The servo of a small claw turns this piece, which moves one finger directly and drives an equal, opposite-turning partner for the other finger. From the servo's axis, the piece sits on a 20 mm disc with M3 threads on a 14 mm circle and a centre screw head 5.6 mm wide, the partner's axis is 30 mm away square to the claw's centreline, and the finger hangs on a 3 mm shank at a radius of 31 mm, which swings from 3° inside the centreline's direction to 69° outside it. The servo stalls at 1.1 N m, half of which passes to the partner, the teeth should run without jamming on axes placed to ±0.2 mm, and 6,000 pieces a year are wanted.

Crank and gear move together, so I make them one flat plate, blanked with its teeth from 2 mm 6061-T6.

Equal gears on 30 mm centres have a 15 mm pitch radius. Module 1.5 gives 20 teeth to the full circle. Half the stall torque loads a tooth with 0.55 / 0.015 = 37 N. Even at the tip, 3.7 mm above the root, that gives only 37 × 3.7 / 1.7 = 81 MPa.

The swing of 72° uses four pitches, and the mesh needs a little more than one beyond that. Eight teeth keep it engaged at both ends. They are thinned for 0.2 mm of backlash, and the tips stop at 16.2 mm radius, which leaves 1.3 mm to the partner's root.

An 8 mm bore clears the centre screw, and two M3 screws fix the piece to the disc. The crank tapers to a 9.4 mm eye. Its hole is reamed to 3.05 mm so that the finger turns freely with little play.

The part in FreeCAD (millimetres):

```python
"""Driven sector."""

import math
import FreeCAD as App
import Part
from FreeCAD import Vector

SHEET = 2
BORE = 8
SCREW_CIRCLE = 14
CLEAR = 3.2
MODULE, GEAR_TEETH, SECTOR_TEETH, PRESSURE_ANGLE, BACKLASH = 1.5, 20, 8, 20, 0.2
GEAR_X = MODULE * GEAR_TEETH / 2
GEAR_ROOT, GEAR_TIP = 12.5, 16.2
TOOTH_PITCH = 360 / GEAR_TEETH
FIRST_TOOTH = 67.5  # from the driven crank; the idler's lies half a pitch further
CRANK, CRANK_ROOT, CRANK_END = 31, 5.6, 4.7
PIVOT_HOLE = 3.05  # reamed, to run on a screw's plain 3 h9 shank
PATTERN = [(SCREW_CIRCLE / 2, 0), (0, SCREW_CIRCLE / 2), (-SCREW_CIRCLE / 2, 0), (0, -SCREW_CIRCLE / 2)]
Z = Vector(0, 0, 1)


def polar(radius, angle):
    return Vector(radius * math.cos(math.radians(angle)), radius * math.sin(math.radians(angle)), 0)


def tangents(a, radius_a, b, radius_b):
    """The corners of the band that joins two circles."""
    a, b = Vector(*a), Vector(*b)
    turn = math.degrees(math.acos((radius_a - radius_b) / (b - a).Length))
    left, right = (App.Rotation(Z, way * turn).multVec((b - a).normalize()) for way in (1, -1))
    return [a + right * radius_a, b + right * radius_b, b + left * radius_b, a + left * radius_a]


def tooth():
    """One involute tooth on the x axis, with radial flanks under the base circle."""
    pressure = math.radians(PRESSURE_ANGLE)
    base = GEAR_X * math.cos(pressure)

    def flank(radius, side):
        roll = math.acos(min(base / radius, 1))
        half = (math.pi * MODULE - BACKLASH) / (4 * GEAR_X) + math.tan(pressure) - pressure - math.tan(roll) + roll
        return polar(radius, side * math.degrees(half))

    outline = Part.Wire([
        Part.LineSegment(flank(base, 1), flank(GEAR_ROOT - 1, 1)).toShape(),
        Part.LineSegment(flank(GEAR_ROOT - 1, 1), flank(GEAR_ROOT - 1, -1)).toShape(),
        Part.LineSegment(flank(GEAR_ROOT - 1, -1), flank(base, -1)).toShape(),
        Part.Arc(flank(base, -1), flank(GEAR_X, -1), flank(GEAR_TIP, -1)).toShape(),
        Part.LineSegment(flank(GEAR_TIP, -1), flank(GEAR_TIP, 1)).toShape(),
        Part.Arc(flank(GEAR_TIP, 1), flank(GEAR_X, 1), flank(base, 1)).toShape(),
    ])
    return Part.Face(outline).extrude(Vector(0, 0, SHEET))


first_tooth = FIRST_TOOTH
way = 1
bore = BORE

# the disc's seam lies under the crank
disc = Part.makeCylinder(GEAR_ROOT, SHEET).rotated(Vector(0, 0, 0), Z, 90)

p1, p2, p3, p4 = tangents((0, 0), CRANK_ROOT, (0, CRANK), CRANK_END)
crank = Part.Face(Part.Wire([
    Part.LineSegment(p1, p2).toShape(),
    Part.Arc(p2, Vector(0, CRANK + CRANK_END, 0), p3).toShape(),
    Part.LineSegment(p3, p4).toShape(),
    Part.LineSegment(p4, p1).toShape(),
])).extrude(Vector(0, 0, SHEET))

teeth = [
    tooth().rotated(Vector(0, 0, 0), Z, 90 + way * (first_tooth + k * TOOTH_PITCH))
    for k in range(SECTOR_TEETH)
]
gear = disc.multiFuse([crank] + teeth).removeSplitter()

holes = [
    Part.makeCylinder(bore / 2, SHEET + 2, Vector(0, 0, -1)),
    Part.makeCylinder(PIVOT_HOLE / 2, SHEET + 2, Vector(0, CRANK, -1)),
]
for x, y in PATTERN[1::2]:
    holes.append(Part.makeCylinder(CLEAR / 2, SHEET + 2, Vector(x, y, -1)))
gear = gear.cut(holes)

result = gear
Part.show(result)
```
